A control cabinet needs a door that keeps dust from drives and relays. Datum: the lower corner of the opening on the hinge side, in the cabinet's front plane.
- Opening 667 mm wide, 1,132 mm high.
- A sealing face lies 22 mm behind the front plane, with foam 12 mm wide and 6 mm thick round the opening. It should be squeezed by 2 mm.
- Weld-on hinges at heights 81 and 1,056 mm. Their pin is 6 mm outside the opening and 6 mm in front of the plane.
- Flush lever lock, body 23.6 × 99.6 mm, centred 626 mm across and 564 mm up.
- The door swings about 200° and lies flush when shut.
- Yearly need: 40.

A flat sheet of this height would bow between lock and hinges and leave the foam loose. So the door is a pan of 2 mm DC01, cut by laser, with all four edges bent back.

It measures 663 × 1,128 mm, which leaves a 2 mm gap all round. The flanges are 18 mm deep. With the face flush, their edges stop 4 mm short of the sealing face, so 6 mm foam is squeezed by the 2 mm asked for. The edges themselves press into the foam, and no extra sealing strip is needed. Bending alone would leave each corner with a notch of 4 × 4 mm in the face and a slit of 0.3 mm between the flanges, and both would let dust in past the foam. So all four corners are welded shut over the full 18 mm and ground flush.

The lock's cut-out is 24 × 100 mm, 0.2 mm clear of the body on each side, and its middle is 39 mm from the free edge. Steel suits the weld-on hinges. The finished pan weighs about 13 kg.

The part in FreeCAD (millimetres):

```python
"""Cabinet door. The origin is the middle of its outer face; x points to the hinges, y down and z into the cabinet."""

import FreeCAD as App
import Part
from FreeCAD import Vector


SHEET = 2  # every cover; inside bend radius 1 t
BEND = 2 * SHEET  # outside bend radius
SEAM = 2  # gap round doors and panels
BASE_TOP = 250
CAB_L = 735
CAB_H = 1200
CAB_RIM = 34
DOOR_L, DOOR_H, DOOR_D = CAB_L - 2 * (CAB_RIM + SEAM), CAB_H - 2 * (CAB_RIM + SEAM), 18
LOCK_X = -660
LOCK_Z = 848


def rounded(w, h, r, at, depth):
    box = Part.makeBox(w, h, depth, at - Vector(w / 2, h / 2, 0))
    return box.makeFillet(r, [e for e in box.Edges if e.BoundBox.ZLength > depth / 2])


def block(length, width, low, high, r):
    """A block about the z axis, with the edges of its face at z = low rounded."""
    box = Part.makeBox(length, width, high - low, Vector(-length / 2, -width / 2, low))
    return box.makeFillet(r, [e for e in box.Edges if e.BoundBox.ZMax < (low + high) / 2])


def pan(length, width, height):
    """A sheet with its edges bent up, and its corners welded shut over the full height and ground flush."""
    outside = block(length, width, 0, height, BEND)
    inside = block(length - 2 * SHEET, width - 2 * SHEET, SHEET, height + 1, BEND - SHEET)
    return outside.cut(inside)


door = pan(DOOR_L, DOOR_H, DOOR_D)
door = door.cut(rounded(24, 100, 1, Vector(LOCK_X + CAB_L / 2, BASE_TOP + CAB_H / 2 - LOCK_Z, 0), SHEET))

result = door
Part.show(result)
```
